Two counters in a speedometer must turn the same way at the same speed. This wheel passes the drive from the gear of one to the gear of the other. Distances are from the inner face of the frame's wall.

1. Both gears are nylon with 20 teeth, module 0.8, 20 degree pressure angle and a profile shift of 0.1. Their tip diameter is 17.36 mm and their root diameter 14.16 mm.
2. Their axes are 28.6 mm apart. The wheel's axis lies midway and 4.65 mm below them.
3. The driving gear's teeth begin 3.1 mm from the wall, the driven gear's 1.1 mm.
4. A worm turns 6.7 mm from the wall, so the wheel stays short of it.
5. The wheel runs on a fixed steel pin of 3.0 mm diameter. The pin's 4.5 mm head is 0.8 mm thick, and its underside is 3.5 mm from the wall.
6. Up to 10 N mm passes to the driven gear. Each gear has 0.1 mm of radial play.

Make 20,000 a year.

The axes of wheel and gear are √(14.3² + 4.65²) = 15.04 mm apart. Seventeen teeth of module 0.8 with a shift of 0.2 fill that distance. The count doesn't affect the ratio between the two gears.

The tooth load is only 10 / 8 = 1.25 N, so a moulded wheel is ample. Acetal runs well on the gears' nylon. The teeth are full height, 15.52 mm across the tips, and overlap the gears' by 1.4 mm. Play in the bearings can't bring them out of mesh, and 0.2 mm remains at the gears' roots.

The teeth are 6.1 mm long, which gives 3.1 mm of contact with the driving gear and stops 0.5 mm short of the worm. The hub is only 3.3 mm long, on a 3.2 mm bore. The pin's head therefore lies inside a 9.6 mm recess, with 0.2 mm of end play. That recess also keeps the rim near 1.2 mm thick, close to the 1.6 mm web.

The part in FreeCAD (millimetres):

```python
"""Idler. Its top, at z = 6.1, faces the frame's wall, 0.1 mm from it in the middle of its end play."""

from math import acos, cos, pi, radians, sin, tan
import FreeCAD as App
import Part
from FreeCAD import Vector

PRESSURE_ANGLE = radians(20)
ADDENDUM = 0.75
DEDENDUM = 1.25
TOOTH_THIN = 0.1
IDLER_WHEEL = (0.8, 17, 0.2)
IDLER_W = 6.1
IDLER_HUB = 3.3
IDLER_PIN_D = 3
PLAY = 0.2


def polar(r, angle):
    return Vector(r * cos(angle), r * sin(angle), 0)


def reach(wheel, worm=(0, 0, 0)):
    """A wheel's pitch radius plus its profile shift; the pitch radius of a worm is added if one is given."""
    return wheel[0] * (wheel[1] / 2 + wheel[2]) + worm[1] / 2


def gear_outline(module, teeth, shift, thin=TOOTH_THIN, tip=None):
    """Involute teeth, the first on +x."""
    pitch = module * teeth / 2
    base = pitch * cos(PRESSURE_ANGLE)
    root, tip = pitch - module * (DEDENDUM - shift), tip or pitch + module * (ADDENDUM + shift)

    def flank(r, side, middle):
        # radial below the base circle
        roll = acos(min(1, base / r))
        half = (pi / 2 + 2 * shift * tan(PRESSURE_ANGLE) - thin / module) / teeth + tan(PRESSURE_ANGLE) - PRESSURE_ANGLE - tan(roll) + roll
        return polar(r, middle + side * half)

    low = max(base, root)
    between = (2 * low + tip) / 3
    step = 2 * pi / teeth
    outline = []
    for i in range(teeth):
        middle = i * step
        outline += [
            Part.LineSegment(flank(root, -1, middle), flank(low, -1, middle)),
            Part.Arc(flank(low, -1, middle), flank(between, -1, middle), flank(tip, -1, middle)),
            Part.Arc(flank(tip, -1, middle), polar(tip, middle), flank(tip, 1, middle)),
            Part.Arc(flank(tip, 1, middle), flank(between, 1, middle), flank(low, 1, middle)),
            Part.LineSegment(flank(low, 1, middle), flank(root, 1, middle)),
            Part.Arc(flank(root, 1, middle), polar(root, middle + step / 2), flank(root, -1, middle + step)),
        ]
    return Part.Wire([curve.toShape() for curve in outline])


# pocket around the hub, open at the bottom
profile = [(0, 0), (4.8, 0), (4.7, IDLER_W - 1.6), (2.4, IDLER_W - 1.6), (2.3, IDLER_W - IDLER_HUB), (0, IDLER_W - IDLER_HUB), (0, 0)]
pocket = Part.Face(Part.makePolygon([Vector(x, 0, z) for x, z in profile])).revolve(Vector(0, 0, 0), Vector(0, 0, 1), 360)
ceiling = max(pocket.Faces, key=lambda face: face.CenterOfMass.z)
pocket = pocket.makeFillet(0.4, ceiling.Edges)

outline = gear_outline(*IDLER_WHEEL, tip=reach(IDLER_WHEEL) + IDLER_WHEEL[0])  # teeth of full height stay in mesh through the bearings' play
idler = Part.Face(outline).extrude(Vector(0, 0, IDLER_W))
idler = idler.cut(pocket)
idler = idler.cut(Part.makeCylinder((IDLER_PIN_D + PLAY) / 2, IDLER_W))

result = idler
Part.show(result)
```
